- Forms the front and left side of an open-topped tub that carries a wafer-cleaning module. The tub is 532 wide, 851 deep and 428 high, and stands on frame rails.
- Datum: front left bottom corner.
- Another sheet closes the right and rear. It meets this part at the front right and rear left corners. A floor plate and two cross bars meet it inside.
- Behind 650 deep the tub is lower: a sloping plate closes it, from 218 up at 650 deep to 254 up at 848.
- The left side carries two ledges, from 30 to 630 deep, with tops at 320 and 428 up. The lower reaches 40 in from the sheet, the upper 20. They bring half of a 55 kg module and half of a 50 kg hood, about 515 N.
- An extinguisher fitting, M16, passes through the left side at 720 deep, 98 up.
- The open loading door rests on the front, about 400 up.
- Visible, and wiped with isopropanol. 25 a year.

Front and left side are both on show, so I make them from one sheet with a single bend between them. The exposed corner is then a smooth radius, with no weld to grind.

The material is 1.5 mm 316L, laser cut, folded, and polished after welding. It stands the wiping and any spill. The load hardly presses on it: 515 N over a 600 mm length of wall is 515 / (600 × 1.5) = 0.6 MPa. It bends the wall more, as the ledges take it up to 40 and 20 mm inside: at worst 270 × 40 + 245 × 20 = 15 700 N·mm, on a section of 600 × 1.5² / 6 = 225 mm³, which is about 70 MPa. 316L yields at about 170 MPa, so 1.5 mm is enough. The floor, ledges and bars hold the left side flat. The front is held only by the floor, the bend and the weld at its right end, so its top edge can spring a little under a hand; the open door hangs almost upright and leans on it with only a few newtons.

The rear of the left side is cut down along the line of the sloping plate, so that plate can be welded along its edge. A 16.5 mm hole passes the extinguisher's M16 fitting. The front has no opening at all, which leaves a plain face for the loading door to lie against.

The model, in build123d:

```python
"""Tub front."""

from build123d import *

UP = (0, 0, 1)
DOWN = (0, 0, -1)
RIGHT = (1, 0, 0)
CLEAR = {3: 3.4, 4: 4.5, 5: 5.5, 6: 6.6, 8: 9, 10: 11, 12: 12.5, 16: 16.5, 22: 22.3}  # holes for screws and panel threads
SHEET = 1.5
DEPTH = 889
STEP_Z = 632
FRAME_Z = 886
HOOD_Z = 1060
HOOD_W, HOOD_D = 532, 650
TUBE = 38
TUB_D, TUB_STEP_Z = DEPTH - TUBE, 850
LOW_FIRE_PORT = (720, 730)


def at(point, way=UP):
    """A place whose z points along way; on a wall its y points up."""
    return Location(Plane(point, x_dir=RIGHT if way in (UP, DOWN) else Vector(UP).cross(Vector(way)), z_dir=way))


def boss(diameter, spots, way, length, mode=Mode.ADD):
    with Locations(*[at(spot, way) for spot in spots]):
        Cylinder(diameter / 2, length, align=(Align.CENTER, Align.CENTER, Align.MIN), mode=mode)


def drill(diameter, spots, way, depth):
    boss(diameter, spots, way, depth, Mode.SUBTRACT)


def outline_of(points, plane=Plane.XY):
    """A polygon; a third number rounds that corner."""
    with BuildSketch(plane, mode=Mode.PRIVATE) as outline:
        Polygon(*[p[:2] for p in points], align=None)
        for x, y, radius in (p for p in points if len(p) == 3):
            fillet(outline.vertices().sort_by_distance((x, y, 0))[0], radius)
    return outline.sketch


def folded(plane, path, thickness, span):
    """Bent sheet between two heights over the plane. The metal lies left of the path; inside radius one thickness."""
    path = [Vector(*p) for p in path]
    lefts = [Vector(UP).cross(b - a).normalized() for a, b in zip(path, path[1:])]
    near, far = [], []
    for point, before, after in zip(path, [lefts[0], *lefts], [*lefts, lefts[-1]]):
        other, turn = point + (before + after) * (thickness / (1 + before.dot(after))), before.cross(after).Z
        radii = [(), ()] if abs(turn) < 1e-6 else [(2 * thickness,), (thickness,)][:: 1 if turn > 0 else -1]
        near.append((point.X, point.Y, *radii[0]))
        far.append((other.X, other.Y, *radii[1]))
    extrude(outline_of(near + far[::-1], plane.offset(min(span))), abs(span[1] - span[0]), dir=plane.z_dir)


def tub_step_notch():
    notch = [(HOOD_D, TUB_STEP_Z), (TUB_D - 2 * SHEET, FRAME_Z), (TUB_D, FRAME_Z), (TUB_D, HOOD_Z), (HOOD_D, HOOD_Z)]
    extrude(outline_of([(y, z - STEP_Z) for y, z in notch], Plane.YZ), HOOD_W, dir=RIGHT, mode=Mode.SUBTRACT)


with BuildPart() as shell:
    folded(Plane.XY, [(0, TUB_D), (0, 0), (HOOD_W, 0)], SHEET, (0, HOOD_Z - STEP_Z))
    tub_step_notch()
    drill(CLEAR[16], [(0, LOW_FIRE_PORT[0], LOW_FIRE_PORT[1] - STEP_Z)], RIGHT, SHEET)

result = shell.part
```
